Needed 3,000 times a year, this short straight connector joins the third valve's casing on a cornet to the fixed lower leg of a slide. All distances run from the valve's axis: the casing has a 17 mm bore, a 20 mm outside and a 12.75 mm port, the leg is a tube of 12.7 mm outside and 11.7 mm bore that ends at 10.7 mm, and the moving slide tube around the leg comes back to 16.5 mm. It is brazed to the casing and soft soldered to the leg, carries wet air at 0.15 bar, and may take the cornet's 12 N weight from a finger hold on the moving slide, 47 mm out when the slide is home and 77 mm when it is fully drawn.

Everything has to happen between the casing's face at 10 mm and the moving tube at 16.5 mm. I end the piece at 16 mm, which leaves 0.5 mm free when the slide is home.

It is turned from free-cutting brass tube. A 12.7 mm spigot fills the port, and a 14 mm shoulder lands on the casing above and below the hole, which sets the depth for brazing. The socket is 12.75 mm wide with its floor at 10.7 mm, so the leg gets a lap of 5.3 mm and a square seat. The bore of 11.7 mm matches the leg's, without a step.

The valve end is coped to a radius of 8.6 mm, just behind the bore, to clear the piston.

If this leg alone took the weight with the slide fully drawn, 12 N × 67 mm at the casing's face over a section modulus of 56 mm³ would be 14 MPa.

CAD program (FreeCAD, mm):

```python
"""Lower third knuckle."""

import FreeCAD as App
import Part
from FreeCAD import Vector

TUBE, WALL, SLEEVE = 12.7, 0.5, 14
BORE = TUBE - 2 * WALL
PLAY = 0.05  # of slides and soldered laps, on diameter
SOCKET = TUBE + PLAY
CASING_D = 20
CASING_BORE = 17
COPE_D, ROOT = CASING_BORE + 0.2, 5  # the blank starts at ROOT - 2 from the valve's axis and is coped just behind the bore
SOCKET_FLOOR = 10.7
THIRD_ENDS = (22, 16)


def turned(*corners):
    """A piece revolved about z from (radius, height) corners."""
    points = [Vector(r, 0, z) for r, z in corners]
    profile = Part.Face(Part.makePolygon(points + points[:1]))
    return profile.revolve(Vector(0, 0, 0), Vector(0, 0, 1), 360)


def socket_blank(end, bore=SOCKET):
    return turned((BORE / 2, ROOT - 2), (TUBE / 2, ROOT - 2), (TUBE / 2, CASING_D / 2), (SLEEVE / 2, CASING_D / 2), (SLEEVE / 2, end),
                  (bore / 2, end), (bore / 2, SOCKET_FLOOR), (BORE / 2, SOCKET_FLOOR))


end = THIRD_ENDS[1]

cope = Part.makeCylinder(COPE_D / 2, 2 * TUBE, Vector(0, -TUBE, 0), Vector(0, 1, 0))

result = socket_blank(end).cut(cope)
Part.show(result)
```
